Fitters use this part to shorten the return stroke of an air cylinder. Its axis is square to the cylinder's front face, which is zero.

Behind the face is an M6 thread in aluminium, usable to 11.2 deep; the head of a mounting bolt lies just beyond. In front, a moving plate comes home with its contact surface 10.0 away; this is the floor of a recess 8 across, and the plate round it comes to 9.0. An M6 lock nut, 10 across flats and 4 thick, jams against the face.

The part carries an acetal tip, 6.1 across and 3.7 long, with a barb 6.3 across and 0.7 long at its base. Set fully in, the tip must stop 0.5 short of the plate. From there the part comes out by 5.5 and is locked again.

The plate presses with up to 756 N, and strikes the tip with up to 40 mJ with 378 N behind it. Stay within a 20 mm circle round the axis. 5,000 a year, in dusty workshops with coolant about.

Hexagon bar 10 across flats gives the head without milling and takes the same spanner size as the nut. Free-cutting steel suits the turning; nickel plating keeps rust off.

Nut and head, 4 mm each, fill 8 of the 9.5 mm in front of the face, and the tip stands 1.5 proud. Its seat is therefore 2.2 deep and 6.0 across, undercut to 6.5 for 0.9 at the floor, where the barb catches.

The shank is 15 long: 4 in the nut and 11 in the body, short of the bolt's head. Screwed out 5.5, it keeps 5.5 of thread. A relief 4.7 across and 1.3 wide lets the nut run up to the head.

At 756 N the relief sees 44 MPa. The 1.8 floor under the tip sees 756 / (π x 4.7 x 1.8) = 28 MPa in shear.

The blow is harder. The tip's stiffness is 29.2 mm² x 2,800 MPa / 3.7 mm = 22,100 N/mm, so 40 mJ with 378 N behind it peaks at 378 + √(378² + 2 x 22,100 x 40) = 1,760 N. That makes 101 MPa in the relief and 66 MPa in the floor; drawn bar of this steel yields at about 400 MPa.

CAD program (FreeCAD, mm):

```python
"""Stop screw. The head stands on z = 0 and the shank points to -z; screwed home, the cylinder's front face is at z = -4."""

import math
import FreeCAD as App
import Part
from FreeCAD import Vector

LEAD_IN = 30  # slope of the lead-ins
M6 = 6
EDGE_BREAK = 0.3
UNDERCUT_W = 0.9
HEX_AF, HEX_H = 10, 4
STOP_SHANK = 15  # 5.5 stays in the cylinder's body at the end of its range
STOP_RELIEF_D, STOP_RELIEF_W = 4.7, 1.3  # short relief, just under the thread's root; the thread runs out in it, so that the lock nut goes up to the head
TIP_POCKET_D, TIP_POCKET_DEPTH, TIP_UNDERCUT_D = 6, 2.2, 6.5
SLOPE = math.tan(math.radians(LEAD_IN))


def turned(points):
    """A solid of revolution about Z from (radius, z) points."""
    profile = [Vector(0, r, z) for r, z in points]
    face = Part.Face(Part.makePolygon(profile + profile[:1]))
    return face.revolve(Vector(0, 0, 0), Vector(0, 0, 1), 360)


def hexagon(af, height):
    """A hexagon on z = 0 with both faces chamfered at 30 degrees."""
    corner = af / math.sqrt(3) + 0.1
    drop = (corner - af / 2) * math.tan(math.radians(30))
    blank = turned([(0, 0), (af / 2, 0), (corner, drop), (corner, height - drop), (af / 2, height), (0, height)])
    radius = af / math.sqrt(3)
    corners = [Vector(radius * math.cos(math.radians(60 * i)), radius * math.sin(math.radians(60 * i)), 0) for i in range(6)]
    prism = Part.Face(Part.makePolygon(corners + corners[:1])).extrude(Vector(0, 0, height))
    return blank.common(prism)


head = hexagon(HEX_AF, HEX_H)
seat, undercut, floor = TIP_POCKET_D / 2, TIP_UNDERCUT_D / 2, HEX_H - TIP_POCKET_DEPTH
chamfer = (M6 - STOP_RELIEF_D) / 2
shank = turned([(0, 0), (STOP_RELIEF_D / 2, 0), (STOP_RELIEF_D / 2, -STOP_RELIEF_W), (M6 / 2, -STOP_RELIEF_W),
                (M6 / 2, -STOP_SHANK + chamfer), (M6 / 2 - chamfer, -STOP_SHANK), (0, -STOP_SHANK)])
# the tip's seat
pocket = turned([(0, floor), (undercut, floor), (undercut, floor + UNDERCUT_W), (seat, floor + UNDERCUT_W), (seat, HEX_H - EDGE_BREAK),
                 (seat + EDGE_BREAK * SLOPE, HEX_H), (0, HEX_H)])

result = head.fuse(shank).cut(pocket)
Part.show(result)
```
